This is the lower member of a four-pivot prosthetic knee. It carries two links and a damper, and ends in the connector for the shin.

Datum: where the leg's axis meets the bottom face, 0.5 mm ahead of the face's centre.
- Front link pin: 14 mm ahead, 104.5 mm up. Rear link pin: 24 mm behind, 101.5 mm up. Both are 8 mm in diameter, span 46 mm, and are held by a pressed land 4 mm long at one end.
- The links' hubs are 35.8 mm wide over their bush flanges.
- Damper pin: 6 mm, on the axis, 21.5 mm up. The damper's eye reaches 9.8 mm below it.
- Below: a steel pyramid with an M20 × 1 stud 8 mm long, locked by a 3 mm cross pin 5 mm up.
- Loads: 1,000 N down, 150 N m of bending, 50 N m of twist.
- Outdoors, in sweat. 200 a year.

Two cheeks on a floor form a U that holds both hubs and the damper between them. I mill it from 7075 and ream the three pivots in one set-up, since their spacing sets how the knee moves.

The inside is 36 mm wide, 0.2 mm more than the hubs. The pins span 46 mm, which makes each cheek 5 mm thick, enough for the 4 mm land. The slot is open at front and back, with 5.5 mm corners that a long cutter can leave.

The floor is 11 mm thick. It takes the 8 mm stud and the tap's run-out, and the damper's eye still clears it by 0.7 mm.

Two windows lighten each cheek. A cheek's weakest section lies below them, just above the floor's corners, where it is about 39 mm deep. There 150 N m gives about 60 MPa. The 50 N m of twist weighs more. With the cheeks' middles 41 mm apart, it pushes one forward and the other back with about 1,220 N each at the link pins, 87 mm higher up. If the links don't brace them, that gives about 80 MPa in the cheeks, and wrings the floor with about 120 N m. Where the floor is whole, 35 × 11 mm in section, that is 105 MPa of shear. The stud's hole is the weaker place: it leaves a strip 7 mm wide ahead of it and one 8 mm wide behind. Their middles are 28 mm apart, so one is pushed up and the other down with about 4,300 N. Even with no help from the stud, the narrower strip then sees about 85 MPa of shear at its middle, and about 155 MPa of bending 8 mm to either side, where it has widened to 11 mm. 7075-T6 yields at about 500 MPa in tension and 290 MPa in shear, so cheeks and floor both hold. Outer edges are rounded by 2 mm, and the piece is clear-anodised.

The model, in CadQuery:

```python
"""Linkage frame.

The origin lies on the leg's axis, 198.5 mm above the brief's datum; z points up, and the toes toward -y.
"""

import math
import cadquery as cq

THROUGH = 300
FINE, RELIEF = 1, 1.5  # pitch of the large threads, and their run-out
PYRAMID_THREAD = 20
PYRAMID_STUD = 8
CROSS_PIN_HOLE = 3.1
CROSS_PIN_DEPTH = 5
PIN_D = 8
LINK_PIN = 46
FORK_HALF = 18
ROUND, INSIDE = 2, 4.5  # outer edges; inside corners, to which the slot adds 1
DOWEL_HOLE = 5.98
LOW_FRONT = (-14, -94)
LOW_REAR = (24, -97)
LUG_FOOT = (0, -177)
LINKAGE_HALF = LINK_PIN / 2
LINKAGE_BOTTOM = -198.5
LINKAGE_FRAME = [(-26, -84, 8), (-26, -136, 150), (-16, LINKAGE_BOTTOM, 0), (17, LINKAGE_BOTTOM, 0), (28, -150, 120), (35, -86, 9)]
FRAME_WINDOWS = [[(0, -134, 7), (9, -122, 8)], [(0, -158, 5), (4, -150, 5.5)]]
FRAME_FLOOR = -187.5


def belt(first, last):
    """A cutter bounded by tangents round two circles (y, z, radius), through from side to side."""
    (u0, v0, r0), (u1, v1, r1) = first, last
    along = math.atan2(v1 - v0, u1 - u0)
    spread = math.acos((r0 - r1) / math.hypot(u1 - u0, v1 - v0))

    def rim(circle, angle):
        u, v, r = circle
        return (u + r * math.cos(angle), v + r * math.sin(angle))

    return (
        cq.Workplane("YZ")
        .moveTo(*rim(first, along - spread))
        .lineTo(*rim(last, along - spread))
        .threePointArc(rim(last, along), rim(last, along + spread))
        .lineTo(*rim(first, along + spread))
        .threePointArc(rim(first, along + math.pi), rim(first, along - spread))
        .close()
        .extrude(THROUGH, both=True)
    )


def cross_holes(centres, d):
    """Cutters for holes through from side to side at (y, z)."""
    return cq.Workplane("YZ").pushPoints(centres).circle(d / 2).extrude(THROUGH, both=True)


piece = (
    cq.Workplane("YZ")
    .polyline([(y, z) for y, z, _ in LINKAGE_FRAME])
    .close()
    .extrude(LINKAGE_HALF, both=True)
)
for y, z, radius in LINKAGE_FRAME:
    if radius:
        piece = piece.edges("|X").edges(cq.selectors.NearestToPointSelector((0, y, z))).fillet(radius)
piece = piece.faces("<X or >X").edges().fillet(ROUND)

for window in FRAME_WINDOWS:
    piece = piece.cut(belt(*window))

slot = (
    cq.Workplane("XY", origin=(0, 0, FRAME_FLOOR))
    .box(2 * FORK_HALF, 2 * THROUGH, -FRAME_FLOOR, centered=(True, True, False))
    .edges("|Y")
    .edges("<Z")
    .fillet(INSIDE + 1)
)
piece = piece.cut(slot)

piece = piece.cut(cross_holes([LOW_FRONT, LOW_REAR], PIN_D))
piece = piece.cut(cross_holes([LUG_FOOT], DOWEL_HOLE))

# The thread and the cross pin's hole for a pyramid.
seat = cq.Workplane("XY", origin=(0, 0, LINKAGE_BOTTOM))
piece = piece.cut(seat.circle(PYRAMID_THREAD / 2).extrude(PYRAMID_STUD))
piece = piece.cut(seat.circle((PYRAMID_THREAD - FINE) / 2).extrude(PYRAMID_STUD + RELIEF))
piece = piece.cut(cross_holes([(0, LINKAGE_BOTTOM + CROSS_PIN_DEPTH)], CROSS_PIN_HOLE))

result = piece
```
